Five steel gas lines of 6.35 mm pass level through a window in a sheet-metal wall, and one part must hold them all so that they neither rattle nor rub. Seen square to the wall, with the window's lower left corner as datum, the window is 245 wide and 140 high; the lines cross at (20, 120), (60, 120), (100, 70), (140, 100) and (180, 100), and M4 threads wait in the wall at (−10, 43) and (255, 43). The nut of a sixth line, 22 across its corners, sits in the window at (220, 70) and must stay clear. The lines are already connected when the part is fitted, so it has to come up from below and grip them by hand force, without scratching them, in room air; 40 a year.

Lines that are already in place call for open seats, and hand fitting calls for a snap. Acetal is springy, slides on steel and doesn't scratch it. A flat comb can be laser-cut from 8 mm sheet, so it needs no mould.

A spine 20 high and 289 long spans the window and takes a screw at each end. It passes 6 below the sixth line's nut. Five fingers, 14 wide, rise from it to 6 above their lines.

Each seat is 6.4 across, and its throat is 5.6, so the tube forces the finger's two tines apart by 0.75 in all. A slit reaching 16 below the tube's centre makes them long enough to bend. With tines 4.2 wide and a lever of about 16, the strain is 1.5 × 0.375 × 4.2 / 16² = 0.9%, which acetal takes.

A flared mouth, 8 wide at the tip, finds the tube as the comb is pushed up.

CAD program (CadQuery, mm):

```python
"""Line comb. Spans the wall's window; each line snaps into the slit end of a finger.

The origin is the middle of the spine, on the wall's face: 122.5 to the right of the window's lower left corner and 43 above it.
"""

import cadquery as cq

SIDES = (-1, 1)
CLEAR = {3: 3.4, 4: 4.5, 5: 5.5, 6: 6.6, 8: 9}  # clearance holes
GAS_WINDOW_Y = (30, 275)
VENT_PORT = (-70, 50)
PURGE_PORT = (-55, 90)
VALVE_Z = (620, 650, 650, 620)
VENT_Y, PURGE_Y, CARRIER_Y, PURGE_Z = VENT_PORT[1], PURGE_PORT[1], (130, 170, 210, 250), 670
LINE_SOCKET = 6.4
CLIP_T, CLIP_SPINE, CLIP_W, CLIP_THROAT, CLIP_SLIT = 8, (583, 603), 14, 5.6, 16

# The comb's x and y run along the cabinet's y and z, in which the window's lower left corner is (30, 550)
LINE_COMB_AT = (sum(GAS_WINDOW_Y) / 2, sum(CLIP_SPINE) / 2)
COMB_SCREWS = [(y + 10 * i, sum(CLIP_SPINE) / 2) for i, y in zip(SIDES, GAS_WINDOW_Y)]
LINE_CLIPS = [(VENT_Y, PURGE_Z), (PURGE_Y, PURGE_Z), *zip(CARRIER_Y[:3], VALVE_Z)]


def seen_from(place, spots):
    return [(y - place[0], z - place[1]) for y, z in spots]


holes = seen_from(LINE_COMB_AT, COMB_SCREWS)
clips = seen_from(LINE_COMB_AT, LINE_CLIPS)

comb = (
    cq.Workplane("XY")
    .box(2 * holes[1][0] + 24, CLIP_SPINE[1] - CLIP_SPINE[0], CLIP_T, centered=(True, True, False))
    .edges("|Z")
    .fillet(4)
)
for x, y in clips:
    finger = (
        cq.Workplane("XY")
        .box(CLIP_W, y + 6, CLIP_T, centered=(True, False, False))
        .edges("|Z")
        .fillet(1.5)
        .translate((x, 0, 0))
    )
    comb = comb.union(finger)

sockets = cq.Workplane("XY").pushPoints(clips).circle(LINE_SOCKET / 2).extrude(CLIP_T)
slits = cq.Workplane("XY").pushPoints(clips).slot2D(2 * CLIP_SLIT, CLIP_THROAT, 90).extrude(CLIP_T)
comb = comb.cut(sockets).cut(slits)
for x, y in clips:
    mouth = (
        cq.Workplane("XY", origin=(x, y, 0))
        .polyline([(0, -2), (4.5, 7), (-4.5, 7)])
        .close()
        .extrude(CLIP_T)
    )
    comb = comb.cut(mouth)

comb = comb.cut(cq.Workplane("XY").pushPoints(holes).circle(CLEAR[4] / 2).extrude(CLIP_T))

result = comb
```
